When a small helicopter lands tail-low, something must touch the ground before its tail rotor does. The rotor sweeps a 208 mm radius about an axis 424 mm above the floor, 80 mm to one side of the guard's plane. Taking that axis as datum, a clamp 12 mm wide, which slides along the tail boom when its screw is slackened, offers an 8 mm bore running fore and aft, 237 mm ahead and 29 mm below; a post 28 mm high, centred on the axis's level, offers a vertical 8 mm bore 30 mm behind, with two set screws. A bad touchdown pushes up with about 200 N, and the operator must be able to replace the guard in the field. Make 100 a year.

Both bores are 8 mm and lie in one plane, so a single bent tube can join them with no welds. I choose 8 mm tube with a 1 mm wall, in 6061-T4, which bends more readily than the harder T6.

From the clamp it runs level, slopes down at 61°, runs level under the rotor and rises at 90° into the post. The low run's underside is 258 mm below the axis, so it sits 50 mm under the blade tips and lands first.

The upright leg takes the push end-on. The post holds its top, but its foot can sway sideways, so its 240 mm free length buckles at about π² × 69,000 × 137 / (2 × 240)² = 400 N, twice the 200 N. Whether the post's set screws hold the thin tube against that push is to be tested.

All three bends have a 20 mm radius, so one bending tool makes them, and 20 mm of straight tube stays between the last two for the bender to grip. It is anodised after bending.

To change it in the field, the operator slackens the clamp and the set screws, slides the clamp 15 mm forward off the tube's end and draws the tube down out of the post.

The part in CadQuery (millimetres):

```python
"""Tail guard. The origin is the middle of the tube's front end, 245 mm ahead of the rotor's axis and 29 mm below it; +Y points ahead, Z up."""

import cadquery as cq

BOOM_Z = 424
GUARD_CLAMP_Y = -1093
TAIL_Y = -1330
POST_BACK = 30
GUARD_D, GUARD_R, GUARD_DROP = 8, 20, 29
GUARD_PATH = [(0, GUARD_CLAMP_Y + 8, BOOM_Z - GUARD_DROP), (0, -1185, BOOM_Z - GUARD_DROP), (0, -1308, 170), (0, TAIL_Y - POST_BACK, 170), (0, TAIL_Y - POST_BACK, BOOM_Z + 15)]


def bent_tube(points, radius, d, wall):
    path = cq.Wire.makePolygon(points).fillet(radius)
    return cq.Workplane("XZ", origin=points[0]).circle(d / 2).circle(d / 2 - wall).sweep(path)


def make_tail_guard():
    return bent_tube([cq.Vector(p) - cq.Vector(GUARD_PATH[0]) for p in GUARD_PATH], GUARD_R, GUARD_D, 1)


result = make_tail_guard()
```
